On a washing drone the spray lance stands on a plate over the roof, and a bracket down each side must carry its push to the frame, past the weak roof shell; this is the left one, which also steadies a 9 mm hose beside the battery. Measured from the underside of the belly plate, on the centre line midway between the fixing points, M3 screws sit 10 mm fore and aft and 60 mm aside, on seats at heights 0 (facing down) and 168 mm (facing up). The body is 79 mm wide to the side, but a leg housing bulges to 92 mm from 16 mm aft, up to 46 mm high. The hose should be held about 135 mm aft and 70 mm up, and a battery's finger ledge, 81 mm out, slides aft from 166 mm. The jet pushes aft with 16 N at a height of 236 mm, shared by both brackets; 500 a year, always wet.

One strip of 2 mm sheet can wrap the body from belly to roof, so the bracket is laser-cut from aluminium 5052, which bends well and resists water, and bent three times. It stands 1.5 mm clear of the body's side.

Half the jet's push, 8 N at 236 mm, bends the strip's foot with 1.9 N m. The strip is 35 mm wide and takes that edge-on: 1.9 N m / 408 mm³ = 4.7 MPa, even if the roof helps with nothing. The foot, turned in under the belly, takes it flat and is worse off. Its screws, 20 mm apart, hold it with 1.9 N m / 20 mm = 95 N each, 14 mm from the bend, and the rear one loads the smaller share of the width, 17 mm: 95 N × 14 mm / (17 mm × (2 mm)² / 6) = 117 MPa. That holds too, as 5052-H32 yields at about 190 MPa. The strip's front edge lies 18 mm ahead of the screws' middle, but its rear edge ends 17 mm aft. At 18 mm it would have only 0.02 mm to the leg housing down at the belly's edge, where the strip leans in, and the two would touch; at 17 mm the gap there is 1 mm, as the housing is round, and starts 16 mm aft only inside the body's width.

An arm, 35 mm high, reaches aft from the same sheet above the leg housing. It ends 140 mm aft, short of the battery's ledge. A slot of 8 × 3 mm near its end takes a cable tie round the hose. The screw holes are 3.8 mm, which leaves room for the bends' tolerance.

The model, in CadQuery:

```python
"""Left saddle. +X points aft, +Y right and +Z up; the brief's datum lies at X -40, Z -29."""

import cadquery as cq

M3_CLEAR = 3.4
POST_Y = 60
SADDLE_SCREWS = (-50, -30)
BELLY_Z = -27
ROOF_TOP = 136
SHEET, BEND_R = 2, 2.5
PLATE_T = 3
SADDLE_X, SADDLE_Y = (-58, -23), 81.5  # the rear edge stays 1 mm clear of the leg housing
SADDLE_PATH = [(52, BELLY_Z - 1.5 * SHEET), (74, BELLY_Z - 1.5 * SHEET), (SADDLE_Y, -5), (SADDLE_Y, ROOF_TOP + PLATE_T + SHEET / 2), (52, ROOF_TOP + PLATE_T + SHEET / 2)]
SADDLE_BAR = [(SADDLE_X[1], 41), (100, 23), (100, 58), (SADDLE_X[1], 76)]
SADDLE_BAR_R = 5
SADDLE_TIE_SLOT = (92, 40)  # for the tie that holds the hose

side = -1


def folded(out, radius):
    """The block within one face of the bent sheet, which lies out from the sheet's middle."""
    points = [cq.Vector(side * y, z) for y, z in SADDLE_PATH]
    ways = [(b - a).normalized() for a, b in zip(points, points[1:])]
    face = [
        p + cq.Vector(0, 0, 1).cross(a + b) * (out / (1 + a.dot(b)))
        for p, a, b in zip(points, ways[:1] + ways, ways + ways[-1:])
    ]
    return (
        cq.Workplane("YZ", origin=(SADDLE_X[0], 0, 0))
        .polyline(face)
        .close()
        .extrude(SADDLE_X[1] - SADDLE_X[0])
        .edges("|X and (not >Y)")
        .fillet(radius)
    )


saddle = folded(SHEET / 2, BEND_R + SHEET).cut(folded(-SHEET / 2, BEND_R))

bar = (
    cq.Workplane("XZ", origin=(0, side * SADDLE_Y, 0))
    .polyline(SADDLE_BAR)
    .close()
    .moveTo(*SADDLE_TIE_SLOT)
    .slot2D(8, 3, 90)
    .extrude(SHEET / 2, both=True)
    .edges("|Y and >X")
    .fillet(SADDLE_BAR_R)
)

screws = (
    cq.Workplane("XY", origin=(0, 0, SADDLE_PATH[0][1] - SHEET))
    .pushPoints([(x, side * POST_Y) for x in SADDLE_SCREWS])
    .circle((M3_CLEAR + 0.4) / 2)
    .extrude(SADDLE_PATH[-1][1] - SADDLE_PATH[0][1] + 2 * SHEET)
)

result = saddle.union(bar).cut(screws)
```
